Closing the front sight of a compass must push down a lever that locks the card. This piece carries the push. Heights are from the case's underside.

- Lever tail: 1.5 mm wide, top at 4.05 mm when free. It must go down 1.19 mm.
- Closed sight: its underside stands 20.52 mm up, directly above the tail.
- Channel: 5 mm wide and 1.2 mm deep, between the case wall and a bracket.
- A 1.6 mm plunger stem crosses the channel's middle at 8.5 mm. Its 2.8 mm button stops against this piece, which the wall backs.
- Load: about 11 N downward.
- It must not fall out when the sight is open.
- Outdoor use, near a magnetic needle; 300 a year.

The length follows from the locked position: 20.52 - (4.05 - 1.19) = 17.66 mm. Brass sheet of 1 mm slides in the 1.2 mm channel and does not disturb the needle. The width is 4.8 mm, with 0.1 mm free on each side. The outline and slot are laser-cut in one operation and then tumbled to take off the burrs.

The plunger stem has to cross the bar anyway, so it also keeps it in. The slot is 3.19 mm long and 1.8 mm wide. With the sight open, the bar can rise only 0.05 mm before the slot meets the stem. With it closed, 0.35 mm is left at the other end, so the stem never takes the locking force.

Beside the slot 3 mm of width remains: 11 N on 3 mm² is under 4 MPa. The same strips, 1.5 mm each, give the button its stop.

CAD program (CadQuery, mm):

```python
"""Lift bar. Drawn flat, from its lower end. The front plunger passes its slot and keeps it in."""

from math import radians, tan
import cadquery as cq

FULCRUM_Y = -20
FULCRUM_Z = 3.3
LEVER_T = 1.5
LEVER_SWING = 3
BAR_W = 4.8
BAR_T = 1
BAR_Y = -35.1
BAR_SPARE = 0.3
LEVER_TOP = FULCRUM_Z + LEVER_T / 2
OVERTRAVEL = 0.4
BAR_STROKE = (FULCRUM_Y - BAR_Y) * tan(radians(LEVER_SWING)) + OVERTRAVEL
PLUNGER_Z = 8.5
PLUNGER_STEM = 1.6
LEAF_GAP = 2.05
VANE_PIN_Z = 18.5
BAR_L = VANE_PIN_Z + LEAF_GAP + BAR_STROKE - LEVER_TOP - 0.03

bar = (
    cq.Workplane("XY")
    .rect(BAR_W, BAR_L, centered=(True, False))
    .moveTo(0, PLUNGER_Z - LEVER_TOP + (BAR_STROKE + BAR_SPARE) / 2)
    .slot2D(PLUNGER_STEM + BAR_STROKE + BAR_SPARE + 0.1, PLUNGER_STEM + 0.2, 90)
    .extrude(BAR_T)
)

result = bar
```
